This is the sliding bolt of a lock that keeps an 800 kg pane from tilting or turning on its lifter. z runs along the bolt, outward from the plates toward the lever.

Requirements:
- Slides in a 16 mm bore from z = -10 to 37 and a 12 mm bore from z = 37 to 44.
- Enters a hole of 16.5 or 17 mm in a 10 mm plate that begins 2 or 3 mm beyond z = -10.
- A spring of 15.2 mm outside diameter pushes it in, seated at z = 12.
- An 8 mm round lever crosses it at z = 50. The lever has a groove where it crosses the bolt's axis, and must be removable.
- Worst side load 17.5 kN, at the middle of the nearer plate.
- Grit and rain; 400 a year.

The load acts 7 mm outside the guide: 17.5 kN x 7 mm on a 15.95 mm section gives about 310 MPa in bending. That calls for an alloy steel, 42CrMo4. The head is induction-hardened against the plates' edges, and head and stem are ground. Bare steel would rust and stick in the guide, so the bolt is then zinc-plated, 8 microns thick, and baked straight afterwards, because hydrogen from the plating can crack the hard head. Grinding leaves both diameters 0.016 mm small to make room for the zinc.

The head runs from z = -22 to 12, so it reaches the far face of the nearer plate. Its chamfered tip finds the hole. The step to the 11.92 mm stem at z = 12 is the spring's seat.

The stem ends at z = 60. An 8.1 mm cross hole at z = 50 takes the lever at full section and leaves 1.9 mm of wall each side, enough because the lever only works against the spring. An M4 thread from the top reaches the cross hole; its set screw drops into the lever's groove and lets the lever be taken out again.

The model, in build123d:

```python
"""Lock pin."""

import math
from build123d import *

EDGE = 1  # lead-in chamfers
RUN = 0.05
LOCK_L = 58
LOCK_PIN, LOCK_STEM, LOCK_TIP, LOCK_SHOULDER, LOCK_TOP, LOCK_TRAVEL = 16, 12, 22, 12, 60, 12
STEM_RUN = 0.08
LEVER_D = 8
LEVER_HOLE = 8.1
SET_M = 4
LEVER_LEVEL = LOCK_L - LOCK_TRAVEL + LEVER_D / 2


def facing(origin, out, along=None):
    """A place whose z points out, and whose x points along."""
    return Plane(origin, x_dir=along, z_dir=out).location


def half_section(points):
    """(radius, height) corners, to be revolved about z."""
    with BuildSketch(Plane.XZ) as section:
        Polygon(*points, align=None)
    return section.sketch


def drill(holes, point=None):
    """Each hole is (mouth, the way it faces, diameter, depth); it ends flat, or in a point of that angle."""
    for mouth, out, d, depth in holes:
        tip = depth + (d / 2 / math.tan(math.radians(point / 2)) if point else 0)
        corners = [(0, 0), (d / 2, 0), *([(d / 2, -depth)] if depth else []), (0, -tip)]
        place = facing(mouth, out)
        revolve(place * half_section(corners), Axis(mouth, out), mode=Mode.SUBTRACT)


def lock_pin_outside(stock=0):
    head, stem = (LOCK_PIN - RUN) / 2, (LOCK_STEM - STEM_RUN) / 2
    return [(head - EDGE, -LOCK_TIP), (head + stock, 1.5 * (EDGE + stock) - LOCK_TIP), (head + stock, LOCK_SHOULDER), (stem + stock, LOCK_SHOULDER),
            (stem + stock, LOCK_TOP - EDGE - stock), (stem - EDGE, LOCK_TOP)]


with BuildPart() as pin:
    revolve(half_section([(0, -LOCK_TIP), *lock_pin_outside(), (0, LOCK_TOP)]), Axis.Z)
    drill([((LOCK_STEM / 2, 0, LEVER_LEVEL), (1, 0, 0), LEVER_HOLE, LOCK_STEM), ((0, 0, LOCK_TOP), (0, 0, 1), SET_M, LOCK_TOP - LEVER_LEVEL)])

result = pin.part
```
